- Holds one folding drone arm between two hub plates. Datum: pivot axis; x outward, z up.
- Plates: faces at z -4.5 and 25.5. M2.5 clearance holes at y ±10.6: above at x -33.2 and -7, below at x -33.2 and -13.5. The lower plate ends at x -10.3.
- Pivot: 3 mm shoulder screw, shoulder 26 mm long, with nut.
- Arm root: 20.6 mm wide, half round above z 15, flat face at x -4 up to z 25.3. Folded 87 degrees down, its flat heel stands at x -1, below z -7. Two hooks on the face, at y ±3.7 to ±6.7, reach back under the latch bar to x -20.3 and swing up and out as the arm folds.
- Latch bar: 4.2 mm, across, locked at x -17, z 18.5; slides 4 mm in, 2 mm out; pushed up by 34 N. Its 4.6 mm spring ends at x -31.5, around a 2.5 mm guide.
- Motor leads pass through lengthwise.
- Loads: 2.9 N m lifting; 10.8 N m from a landing leg; a dropped arm, estimated 2 kN on the heel.
- Outdoors. 1,800 a year.

Stops, pivot and latch slots must agree closely, so I mill the bracket from 6061-T6 and anodise it. It is a fork as high as the plate gap, with blind M2.5 threads above and below.

The fork is 25.8 mm wide, 0.2 mm less than the shoulder, so the nut tightens without pinching the arm. Up to z 14 the face stands back 0.3 mm. The arm therefore stops only on the top of the face, where the lever is longest.

Two feet reach down past the lower plate's edge and catch the heel on 17 mm²: 2 kN gives 118 MPa, about half of yield.

The latch slots are 4.3 mm high and 10.2 mm long, for the bar and its 6 mm of travel. A bridge at the rear seats the spring and guides its screw; the leads pass below it. The cheeks are thinned from inside to save weight, but not where the locked bar bears.

The part in build123d (millimetres):

```python
"""Hinge bracket."""

from math import radians, tan
from build123d import *

SHEET = 1.5  # thickness of the centre plates
DECK_GAP = 30  # between the two centre plates
M2, M25, M3 = 2, 2.5, 3
PITCH = {M2: 0.4, M25: 0.45, M3: 0.5}
THREAD_DEPTH = {M25: 5.5, M3: 7.5}  # blind threads
DRILL_DEPTH = {M25: 6.5, M3: 8.5}  # their tap drills, to the shoulder
ROD_CHAMFER = 0.3
PIVOT_UP = 4.5  # above the bottom plate
PIVOT_D = 3
PIVOT_SHOULDER = 26
PIVOT_FLOAT = 0.2  # the nut is tightened on the shoulder and leaves the fork free
FACE_X = -4  # where socket and bracket meet
KNUCKLE_GAP, KNUCKLE_Z = 0.3, 14  # the bracket's face stands back up to this height, so that the knuckle turns free and only the top of the face stops the arm
BRACKET_BACK = -36
BRACKET_TOP = DECK_GAP - PIVOT_UP
BRACKET_HALF = (PIVOT_SHOULDER - PIVOT_FLOAT) / 2
CHEEK_IN = 8.2
WAIST_IN, WAIST_R = 11.6, 4.1  # the cheeks are thinned from inside
WAIST_LOW_X, WAIST_HIGH_X = -15.5, -19.5  # front ends of the thinning: the locked bar bears on the full cheek
BRIDGE_X, BRIDGE_Z, BRIDGE_TOP = -30.5, 15.2, 21.8  # the bridge that seats the spring; wires pass below it
TUNNEL_Z, TUNNEL_X, TUNNEL_R = 2, -7, 4.1  # lightening between the screw bosses
EYE_R, EYE_CORNER, EYE_IN, EYE_BLEND = 4, 3.8, 10.4, 4.1
WAIST_SPLIT = BRIDGE_Z - TUNNEL_R
EYE_CHIN, EYE_LEAD_IN = (-5.3, -2.5), 0.6  # the eye's lower edge, from the foot to its front
FOOT_X, FOOT_TOE = -10, -4.5  # a foot under each cheek, before the bottom plate's edge: its back at the root and at the toe
STOP_X, STOP_Z, STOP_CORNER = -1, (-7, -11), 1.7  # the face of the foot on which the folded arm's heel lies
SCREW_Y = 10.6
TOP_SCREWS_X = (-33.2, -7)
BOTTOM_SCREWS_X = (-33.2, -13.5)
BAR_X, BAR_Z = -17, 18.5  # locked
BAR_D = 4.2
SLOT_W, SLOT_Z = 4.3, BAR_Z - 0.04  # the hooks hold the locked bar against the slots' upper side
RELEASE = 4  # travel that frees the hooks
TAKE_UP = 2  # the slots run on past the locked bar, so that the spring wedges it on the hooks and takes up play and wear
SLOT_X, SLOT_L = BAR_X + (TAKE_UP - RELEASE) / 2, TAKE_UP + RELEASE + BAR_D
GUIDE_HOLE = 2.7
SPRING_SEAT, SPRING_X = 4.8, BRIDGE_X - 1  # the spring stands in a pocket of the bridge and in the bar's notch, which it turns toward the guide
FROM_BASE = (Align.CENTER, Align.CENTER, Align.MIN)


def both_sides(half):
    """The corners of an outline that is symmetric about x, from those on one side."""
    return [*half, *((x, -y, r) for x, y, r in reversed(half) if y)]


def outline(corners):
    """A face through corners (x, y, radius)."""
    points = [(x, y) for x, y, _ in corners]
    if sum(a[0] * b[1] - a[1] * b[0] for a, b in zip(points, points[1:] + points[:1])) < 0:
        points.reverse()
    with BuildSketch(mode=Mode.PRIVATE) as face:
        Polygon(*points, align=None)
        for x, y, radius in corners:
            if radius:
                fillet(face.vertices().sort_by_distance((x, y, 0))[0], radius)
    return face.sketch


def tapped_hole(d):
    """A blind tapped hole from z = 0 down: the thread at its major diameter, then the tap drill and its point."""
    core, thread, drill = (d - PITCH[d]) / 2, THREAD_DEPTH[d], DRILL_DEPTH[d]
    with BuildPart(mode=Mode.PRIVATE) as hole:
        with BuildSketch(Plane.XZ):
            Polygon((0, 0), (0, -drill - core * tan(radians(31))), (core, -drill), (core, -thread), (d / 2, -thread), (d / 2, 0), align=None)
        revolve(axis=Axis.Z)
    return hole.part


def bracket_side():
    foot = [(FOOT_X, -PIVOT_UP, 0), (FOOT_X, -PIVOT_UP - SHEET, 2), (FOOT_TOE, STOP_Z[1], 2), (STOP_X, STOP_Z[1], 0)]
    eye = [(STOP_X, EYE_CHIN[0], EYE_BLEND), (EYE_R, EYE_CHIN[1], EYE_CORNER), (EYE_R, EYE_R, EYE_CORNER), (FACE_X, EYE_R, EYE_BLEND)]
    return outline([(BRACKET_BACK, -PIVOT_UP, 0), *foot, *eye, (FACE_X, BRACKET_TOP, 0), (BRACKET_BACK, BRACKET_TOP, 0)])


side = bracket_side()
fork = outline(both_sides([(STOP_X, EYE_IN, 0), (EYE_R - EYE_LEAD_IN, EYE_IN, 0), (EYE_R + EYE_LEAD_IN, EYE_IN + 2 * EYE_LEAD_IN, 0)]))
tunnel_h = BRIDGE_Z - TUNNEL_Z
screw_hole = tapped_hole(M25)
with BuildPart() as bracket:
    with BuildSketch(Plane.XZ):
        add(side)
    extrude(amount=BRACKET_HALF, both=True)
    with BuildSketch(Plane.YZ.offset(FACE_X)):  # room for the socket between the eyes
        with Locations((0, STOP_Z[0] + DECK_GAP)):
            RectangleRounded(2 * EYE_IN, 2 * DECK_GAP, STOP_CORNER)
    extrude(amount=DECK_GAP, mode=Mode.SUBTRACT)
    with BuildSketch(Plane.YZ.offset(FACE_X)):  # relief behind the socket's knuckle
        with Locations((0, (STOP_Z[0] + KNUCKLE_Z) / 2)):
            RectangleRounded(2 * EYE_IN, KNUCKLE_Z - STOP_Z[0], STOP_CORNER)
    extrude(amount=-KNUCKLE_GAP, mode=Mode.SUBTRACT)
    with BuildSketch():  # stop faces of the feet, and the lead-in of the fork
        add(fork)
    extrude(amount=DECK_GAP, both=True, mode=Mode.SUBTRACT)
    for front, height in ((WAIST_LOW_X, -DECK_GAP), (WAIST_HIGH_X, DECK_GAP)):  # room for the hooks and the spring between the cheeks
        with BuildSketch(Plane.XY.offset(WAIST_SPLIT)):
            with Locations(((BRIDGE_X + front) / 2, 0)):
                RectangleRounded(front - BRIDGE_X, 2 * WAIST_IN, WAIST_R)
            with Locations((front / 2 - WAIST_R, 0)):
                Rectangle(2 * WAIST_R - front, 2 * CHEEK_IN)
        extrude(amount=height, mode=Mode.SUBTRACT)
    with BuildSketch(Plane.YZ.offset(BRACKET_BACK)):  # tunnel along both cheeks
        with Locations((0, TUNNEL_Z + tunnel_h / 2)):
            RectangleRounded(2 * WAIST_IN, tunnel_h, TUNNEL_R)
    extrude(amount=TUNNEL_X - BRACKET_BACK, mode=Mode.SUBTRACT)
    with BuildSketch(Plane.YZ.offset(BRACKET_BACK)):  # wire way, open below
        Rectangle(2 * CHEEK_IN, 2 * (TUNNEL_Z + TUNNEL_R))
    extrude(amount=TUNNEL_X - BRACKET_BACK, mode=Mode.SUBTRACT)
    with Locations((BRIDGE_X, 0, BRIDGE_TOP)):
        Box(DECK_GAP, 2 * CHEEK_IN, DECK_GAP, align=FROM_BASE, mode=Mode.SUBTRACT)
    with BuildSketch(Plane.XZ):  # slots of the latch bar
        with Locations((SLOT_X, SLOT_Z)):
            SlotOverall(SLOT_L, SLOT_W)
    extrude(amount=BRACKET_HALF, both=True, mode=Mode.SUBTRACT)
    sides = bracket.faces().sort_by(Axis.Y)
    chamfer([edge for face in (sides[0], sides[-1]) for edge in face.inner_wires()[0].edges()], ROD_CHAMFER)
    with BuildSketch(Plane.YZ.offset(SPRING_X)):  # pocket for the spring
        with Locations((0, BAR_Z)):
            Circle(SPRING_SEAT / 2)
    extrude(amount=BRIDGE_X - SPRING_X, mode=Mode.SUBTRACT)
    with Locations(Plane.YZ.offset(BRACKET_BACK)):
        with Locations((0, BAR_Z)):
            Cylinder(GUIDE_HOLE / 2, BRIDGE_X - BRACKET_BACK, align=FROM_BASE, mode=Mode.SUBTRACT)
    with Locations(Plane.XZ):
        Hole(PIVOT_D / 2)
    with Locations(*((x, side * SCREW_Y, BRACKET_TOP) for x in TOP_SCREWS_X for side in (-1, 1))):
        add(screw_hole, mode=Mode.SUBTRACT)
    with Locations(*(Location((x, side * SCREW_Y, -PIVOT_UP), (180, 0, 0)) for x in BOTTOM_SCREWS_X for side in (-1, 1))):
        add(screw_hole, mode=Mode.SUBTRACT)

result = bracket.part
```
